- Fixed rear part of a robot vacuum's top deck, behind a hinged lid. It also keeps the lid's hinge pins in their open cradles and stops the lid at 100°.
- Datum: the robot's centre; y forward, z from the floor.
- Deck: radius 160, top flush at z 80. The plate below has its top at z 76.5.
- Lid's edge: y -61 in the middle up to x ±53, stepping back to y -82 beyond x ±70.
- Round turret collar, 72 mm across, at (0, -113).
- Screw seats in the plate at z 71.5: (±66, -128), (±62, -88), (±110, -88), reached from below.
- Hinge pins: 3 mm, at y -91, z 73, x ±68.5 to ±103.5; the lid's arms take the middle 24 mm of each.
- Open, the arms bear up under the panel's front edge near x ±86. A 5 N push on the lid makes about 65 N at each.
- 30,000 a year.

The lid's stop decides the material: each arm can push the front edge up with 65 N, so the panel is 3 mm of PC-ABS, tougher than plain ABS. It is injection moulded in an open-and-shut mould.

Two of the six screw bosses stand 24 mm to either side of each hinge, so the push goes into two screws. The edge lies 5.5 mm ahead of them, which brings them to about 37 N each. Screws from below leave the visible face clean.

Four small keepers reach down to 0.08 mm above the hinge pins, beside the lid's arms. Once the panel is on, the pins cannot rise out of their cradles.

The front edge follows the lid with a gap of 0.75 mm or a little more at the top all along. The lid's pins can slide 0.5 mm in their cradles, and the two slants leave the lid 0.98 mm sideways. For that the outline's inner corners lie at x ±52.6: at ±53.4 the gap on the slants would narrow to 0.33 mm, which is 0.42 mm sideways, and the lid could rub there. The turret's hole is 72.5 mm. Two short ribs near the rim fill the 0.5 mm to the plate, so a hand pressing there does not bend the panel.

The part in build123d (millimetres):

```python
"""Rear panel."""

import math
from build123d import *

WALL = 2
DRAFT = 0.6
SIDES = (1, -1)  # right, left
SCREW = dict(d=2.9, length=9.5, head=5.5, high=2.4, pilot=2.3, clear=3.4, boss=6.4)
SMALL_SCREW = dict(d=2.2, length=6.5, head=4.2, high=1.8, pilot=1.75, clear=2.6, boss=4.8)
BODY_R = 170
DECK_R = 160
DECK_Z = 80
PLATE_Z = 74.5
PLATE_TOP = PLATE_Z + WALL
PANEL_Z = DECK_Z - 3  # underside of lid and rear panel
SEAM_MID_Y, SEAM_WING_Y, SEAM_MID_X, SEAM_WING_X, SEAM_R, SEAM_GAP = -61, -82, 53, 70, 14, 0.5
HINGE_X = 86
HINGE_Y = -91
HINGE_Z = 73
HINGE_W = 24
HINGE_PIN = (3, 35)
PANEL_SCREWS = [(s * x, y) for x, y in ((66, -128), (62, -88), (110, -88)) for s in SIDES]
LIDAR = (0, -113)
TURRET_COLLAR_R = 36


def polar(r, angle, centre=(0, 0)):
    return centre[0] + r * math.cos(math.radians(angle)), centre[1] + r * math.sin(math.radians(angle))


def oblong(at, length, width, angle=0, r=0):
    with BuildSketch() as s:
        with Locations(at):
            RectangleRounded(length, width, r, angle) if r else Rectangle(length, width, angle)
    return s.sketch


def slot(at, length, width, angle=0):
    with BuildSketch() as s:
        with Locations(at):
            SlotOverall(length, width, angle)
    return s.sketch


def discs(places, d):
    with BuildSketch() as s:
        with Locations(*places):
            Circle(d / 2)
    return s.sketch


def disc(d, at=(0, 0)):
    return discs([at], d)


def poly(*corners):
    """A closed outline; a third number rounds that corner."""
    points = [c[:2] for c in corners]
    turn = sum(a[0] * b[1] - b[0] * a[1] for a, b in zip(points, points[1:] + points[:1]))
    with BuildSketch() as s:
        Polygon(*points[::1 if turn > 0 else -1], align=None)
        for x, y, r in (c for c in corners if len(c) > 2):
            fillet(s.vertices().sort_by_distance((x, y, 0))[0], r)
    return s.sketch


def drafted(outline, root, tip, draft=DRAFT, plane=Plane.XY):
    """Solids that have the outline at the level root and narrow toward the level tip."""
    solids = []
    for face in (f for sketch in (outline if isinstance(outline, list) else [outline]) for f in sketch.faces()):
        prism = extrude(face if face.normal_at().Z > 0 else -face, abs(tip - root), taper=draft, mode=Mode.PRIVATE).solid()
        solids.append((prism if tip > root else prism.mirror(Plane.XY)).moved(plane.offset(root).location))
    return solids


def pad(outline, root, tip, draft=DRAFT, plane=Plane.XY):
    add(drafted(outline, root, tip, draft, plane))


def pocket(outline, mouth, floor, draft=DRAFT, plane=Plane.XY):
    add(drafted(outline, mouth, floor, draft, plane), mode=Mode.SUBTRACT)


def plate(outline, z0, z1, plane=Plane.XY):
    pad(outline, z0, z1, 0, plane)


def pierce(outline, z0, z1, plane=Plane.XY):
    pocket(outline, z0, z1, 0, plane)


def turned(profile, at=(0, 0), start=0, arc=360):
    """An (r, z) profile revolved about an upright axis."""
    return revolve(Plane.XZ.location * profile, Axis.Z, arc, mode=Mode.PRIVATE).moved(Location((*at, 0), start))


def slope(height, draft=DRAFT):
    return height * math.tan(math.radians(draft))


def bosses(places, root, tip, screw=SCREW, depth=None):
    """Screw bosses, cored to within 2.4 of the panel's upper face."""
    way = math.copysign(1, tip - root)
    pad(discs(places, screw["boss"] + 2 * slope(abs(tip - root))), root - way * 0.5, tip)
    pilots(places, tip, tip - way * (depth or min(abs(tip - root) + 0.6, 14)), screw)


def pilots(places, mouth, floor, screw=SCREW):
    """Deep pilot holes, drafted; they have their size half way along the screw's thread."""
    pocket(discs(places, screw["pilot"] + slope(screw["length"])), mouth, floor)


PANEL_BOSS_Z = PANEL_Z - 5.5


def seam(shift):
    """All that lies ahead of the seam between lid and rear panel; a shift keeps the slants parallel."""
    right = [(SEAM_MID_X - shift / 2, SEAM_MID_Y - shift, SEAM_R), (SEAM_WING_X - shift / 2, SEAM_WING_Y - shift, SEAM_R), (BODY_R, SEAM_WING_Y - shift), (BODY_R, BODY_R)]
    return poly(*right, *[(-c[0], *c[1:]) for c in right[::-1]])


def deck_disc():
    return turned(poly((0, PANEL_Z), (DECK_R, PANEL_Z), (DECK_R, DECK_Z, 1), (0, DECK_Z)))


with BuildPart() as panel:
    add(deck_disc())
    pocket(seam(SEAM_GAP + 0.25), DECK_Z, PANEL_Z, math.degrees(math.atan(0.25 / (DECK_Z - PANEL_Z))))
    pierce(disc(2 * TURRET_COLLAR_R + 0.5, LIDAR), 70, 90)
    bosses(PANEL_SCREWS, PANEL_Z, PANEL_BOSS_Z, SMALL_SCREW)
    keepers = [oblong((s * HINGE_X + k * (HINGE_W / 2 + 3.1), HINGE_Y), 3.6, 1.6) for s in SIDES for k in SIDES]  # hold the lid's pins down
    plate(keepers, PANEL_Z, HINGE_Z + HINGE_PIN[0] / 2 + 0.08)
    plate([slot(polar(DECK_R - 6, a), 24, 1.4, a + 90) for a in (-58, -122)], PLATE_TOP, PANEL_Z)

result = panel.part
```
